A press table turns around a tie bar that itself slides up and down. I need the piece between them, 24 a year.

Heights count from the top of the fixed platen. The platen is 100 mm thick and has a 76 mm bore. The bar is 59.9 mm in diameter and slides 210 mm at 50 mm/s. The table's ball bearing has an 80 mm bore and is 22 mm wide, with its top face at 70. An M75 x 2 slotted nut, 13 mm high, holds it down from above. Between heights 20 and 48 the table leaves a 115 mm hole around you; below 20 there is open space.

The drive belt pulls sideways with up to 4.1 kN. A grease tube arrives from the front, 5 mm above the platen.

The piece is a plain bearing inside and a bearing journal outside, so I turn it in one piece from phosphor bronze, which runs well on a steel bar.

The shank is 76.09 mm for a press fit in the 76 bore and goes 80 mm deep, which gives the bar a long guide. I bore it to 60.1, because pressing it in closes the bore somewhat. Above the platen a 90 mm collar stops it going deeper, and its upper shoulder at 48 carries the ball bearing. The journal is 80.02 mm, a light press. It ends at 64, below the bearing's top, so that the M75 x 2 thread starts inside the bearing and the nut can clamp it. The thread runs up to 83, level with the nut.

A 4.5 mm hole through the collar at height 5 takes grease to the bar. The bar slides without turning, so in a plain bore the grease would mostly stay in a strip along the bar's front. A ring groove in the bore, 6 mm wide and 1.5 mm deep, centred at height 5, leads the grease all round. The upper end of the bore is chamfered so that the bar enters easily from above.

The part in FreeCAD (millimetres):

```python
"""Pivot bush."""

import FreeCAD as App
import Part
from FreeCAD import Vector

X, Y, Z = Vector(1, 0, 0), Vector(0, 1, 0), Vector(0, 0, 1)
DECK = 970
BAR_D = 60
BUSH_D = 76
BUSH_TIGHT = 0.09
BUSH_BORE = BAR_D + 0.1  # closes as the bush is pressed in
TABLE_Z = 990
TABLE_T = 50
TABLE_BEARING = (80, 125, 22)
SLOTTED_NUT = (75, 98, 13)  # DIN 981 KM15, pitch 2
GREASE_HOLE = 4.5
GREASE_GROOVE = (6, 1.5)  # width and depth


def spun(points):
    """A body of revolution about Z through (diameter, z)."""
    half = [d / 2 * X + z * Z for d, z in points]
    face = Part.Face(Part.makePolygon(half + half[:1]))
    return face.revolve(Vector(0, 0, 0), Z, 360)


PIVOT_END = TABLE_Z + TABLE_T - DECK + SLOTTED_NUT[2]

seat, bore, journal = BUSH_D + BUSH_TIGHT, BUSH_BORE, TABLE_BEARING[0] + 0.02
top = TABLE_Z + TABLE_T - DECK
shoulder = top - TABLE_BEARING[2]
p = spun([(bore, -80), (seat - 2, -80), (seat, -78), (seat, 0), (90, 0), (90, shoulder), (journal, shoulder), (journal, top - 6), (SLOTTED_NUT[0], top - 5),
          (SLOTTED_NUT[0], PIVOT_END - 1.5), (SLOTTED_NUT[0] - 3, PIVOT_END), (bore + 2, PIVOT_END), (bore, PIVOT_END - 1)])
# starts 1 mm outside the collar
p = p.cut(Part.makeCylinder(GREASE_HOLE / 2, 21, Vector(0, -46, 5), Y))
wide, deep = GREASE_GROOVE
p = p.cut(Part.makeCylinder(bore / 2 + deep, wide, Vector(0, 0, 5 - wide / 2)))  # leads the grease round the bar

result = p
Part.show(result)
```
